A finger on this lever unlocks a hand clamp, ideally with no more than 100 N. It rocks on a 2.9 mm rivet, the datum, inside a channel-shaped handle with walls 11 mm apart, which close in from 29 mm ahead of the rivet to 9.3 mm apart at 36 mm ahead. The handle's floor has a crest 24 mm ahead of the rivet and 5 mm below it, and lies 13.5 mm below at 55 mm behind. The underside of a 5 mm thick link lies from 14 to 40 mm ahead; it is flat about 17 mm ahead, 3.7 mm below the rivet, and curves up toward the front. When the clamp locks, the link presses down on that flat with about 120 N, and the lever must form a solid stop between link and floor. Pressing the rear toward the floor has to raise the link through about 11° of rocking. Expect dust, damp and little oil. Annual quantity: 50,000.

The stop load passes almost straight through the lever's floor from link to handle, so it hardly bends the lever or loads the small rivet. Thin sheet is therefore enough: 1.5 mm C45, blanked soft, pressed to a shallow channel, pierced, hardened and nickel plated.

The channel is 10.6 mm wide outside, which leaves 0.2 mm a side in the handle. Inside, 7.6 mm lets the 5 mm link sit on the floor between the sides. The sides are highest round the rivet, where they carry the hole and stiffen the lever, and low at the nose.

The nose reaches 36 mm ahead of the rivet to follow the link as it rises. The paddle runs 62 mm behind. A finger 50 mm back thus has about three times the leverage of the first contact, 17 mm ahead. The inside bend radius equals the sheet thickness, so the steel can be bent before it is hardened.

The part in CadQuery (millimetres):

```python
"""Release lever. The rivet's centre is at E, not at the origin; x runs rearward and y up."""

import math

import cadquery as cq

E = (78.8, -28.8)
SHEET, LEVER_T = 2, 1.5  # thicknesses
GRIP_W = 15
LEVER_W, LEVER_R = GRIP_W - 2 * SHEET - 0.4, 2 * LEVER_T
LEVER_FLOOR = [(38, -33.25, 0), (88, -34.9, 150), (134, -30.1, 25), (150, -31.2, 0)]
LEVER_SIDE = [(42, -40, 0), (42, -31.5, 0), (45, -31.5, 3), (52, -28.3, 10), (77, -23.8, 7), (96, -28.2, 40), (111.5, -27.8, 12), (118, -29.4, 8), (134, -27.6, 15), (143, -29.2, 0), (143, -40, 0)]
LEVER_TRIM = [(43, 3.2, 1), (49, 5.8, 0), (140.5, 5.8, 5)]  # the nose, which lifts the link's spur
BORE = {"Lever rivet": 3}


def outline(corners, plane="XY"):
    """A closed outline from corners (x, y, radius)."""
    path = cq.Workplane(plane)
    points = [cq.Vector(x, y, 0) for x, y, _ in corners]
    for i, (_, _, radius) in enumerate(corners):
        corner = start = points[i]
        if radius:
            back = (points[i - 1] - corner).normalized()
            ahead = (points[(i + 1) % len(points)] - corner).normalized()
            half = back.getAngle(ahead) / 2
            start = corner + back * (radius / math.tan(half))
            end = corner + ahead * (radius / math.tan(half))
            middle = corner + (back + ahead).normalized() * (radius / math.sin(half) - radius)
        path = path.lineTo(start.x, start.y) if i else path.moveTo(start.x, start.y)
        if radius:
            path = path.threePointArc((middle.x, middle.y), (end.x, end.y))
    return path.close()


def both_sides(half):
    return [*half, *[(x, -y, r) for x, y, r in half[::-1]]]


def trough(floor, width, radius, wall=0):
    """The outside of a pressed channel that is open upward or, with a wall, its inside."""
    side = outline([*floor, (floor[-1][0], 0, 0), (floor[0][0], 0, 0)])
    if wall:
        side = side.offset2D(-wall)
    return (
        side.extrude(width / 2 - wall, both=True)
        .edges()
        .filter(lambda e: e.BoundingBox().ymax < -20 and abs(e.Center().z) > 1)
        .fillet(radius - wall)
    )


lever = (
    trough(LEVER_FLOOR, LEVER_W, LEVER_R)
    .cut(trough(LEVER_FLOOR, LEVER_W, LEVER_R, LEVER_T))
    .intersect(outline(LEVER_SIDE).extrude(20, both=True))
    .intersect(outline(both_sides(LEVER_TRIM), "XZ").extrude(70))
    .cut(cq.Workplane("XY").moveTo(*E).circle(BORE["Lever rivet"] / 2).extrude(20, both=True))
)

result = lever
```
